The far end of a small motor's shaft needs a housing for its bearing. It goes into the motor's can from inside, and the can's outer end face is the datum. The can's end is 2.5 mm thick with a 22.1 mm hole, whose inner edge is bevelled by 0.5 mm and so clears a small radius at the housing's root; the winding stops 5 mm behind the datum.

The bearing is a bronze ball, 12 mm across, centred 5.1 mm in front of the datum. It must be able to tilt and settle in line with the shaft. A toothed spring disc holds it from behind: that bites into a straight 19 mm bore, 1.4 to 1.7 mm in front of the datum. The 5 mm shaft ends 9.9 mm in front. A hard pad, 5.6 mm across and 1.5 mm thick, faces it with 0.1 mm of play and passes on up to 130 N, outward. It must keep out spray. 10,000 a year.

I draw this as a stepped cup in 1.5 mm DC01, thin enough to take small steps cleanly.

Its first step is 22 mm outside and so 19 mm inside, which gives the spring disc its straight bore. Next comes a cone of about 27° to the axis. A ball seats in a cone on a full circle and can still tilt, so the bearing lines itself up without any machined seat. The closed end lies 11.5 mm in front of the datum inside, where the pad rests, and 13 mm outside.

A 29 mm flange lies against the inside of the can's end and overlaps its hole by about 3 mm all round. Thrust from the shaft therefore presses the flange home, and the adhesive there only has to locate and seal. The flange ends 1 mm short of the winding. Paint covers the outside.

The model, in FreeCAD:

```python
"""Motor dome."""

import math

import FreeCAD as App
import Part
from FreeCAD import Vector

CAN_T = 2.5
DOME_R, DOME_H = 11, 13
DOME = [(DOME_R, 4, 2.4), (8.6, 4.8, 1), (4.4, DOME_H, 2.4)]  # radius, height over the can's end, round
DOME_T, DOME_FLANGE_D, DOME_ROOT = 1.5, 29, 0.5  # a cup of its own, as the yoke's sheet is too thick for its steps; its flange lies inside the can


def inward(direction):
    """The unit normal into the dome, for a skin drawn from the flange up to the axis."""
    return Vector(-direction.z, 0, direction.x).normalize()


def dome_skin(inset):
    """The edges of the dome's skin, so far inside it, from the flange's rim to the axis, with z = 0 at the can's end."""
    corners = [(DOME_R, -CAN_T, DOME_ROOT), *DOME]
    points = [Vector(DOME_FLANGE_D / 2, 0, -CAN_T), *[Vector(r, 0, z) for r, z, _ in corners], Vector(0, 0, DOME_H)]
    edges = []
    last = points[0] + Vector(0, 0, -inset)
    for before, corner, after, (_, _, size) in zip(points, points[1:], points[2:], corners):
        u = (corner - before).normalize()
        v = (after - corner).normalize()
        half = u.getAngle(v) / 2
        reach = size * math.tan(half)
        start = corner - u * reach + inward(u) * inset
        middle = corner + (v - u).normalize() * (size / math.cos(half) - size) + inward(u + v) * inset
        end = corner + v * reach + inward(v) * inset
        edges.append(Part.LineSegment(last, start).toShape())
        edges.append(Part.Arc(start, middle, end).toShape())
        last = end
    edges.append(Part.LineSegment(last, Vector(0, 0, DOME_H - inset)).toShape())
    return edges


axis_line = Part.LineSegment(Vector(0, 0, DOME_H), Vector(0, 0, DOME_H - DOME_T)).toShape()
rim_line = Part.LineSegment(
    Vector(DOME_FLANGE_D / 2, 0, -CAN_T - DOME_T), Vector(DOME_FLANGE_D / 2, 0, -CAN_T)
).toShape()
section = Part.Wire([*dome_skin(0), axis_line, *reversed(dome_skin(DOME_T)), rim_line])
dome = Part.Face(section).revolve(Vector(0, 0, 0), Vector(0, 0, 1), 360)

result = dome
Part.show(result)
```
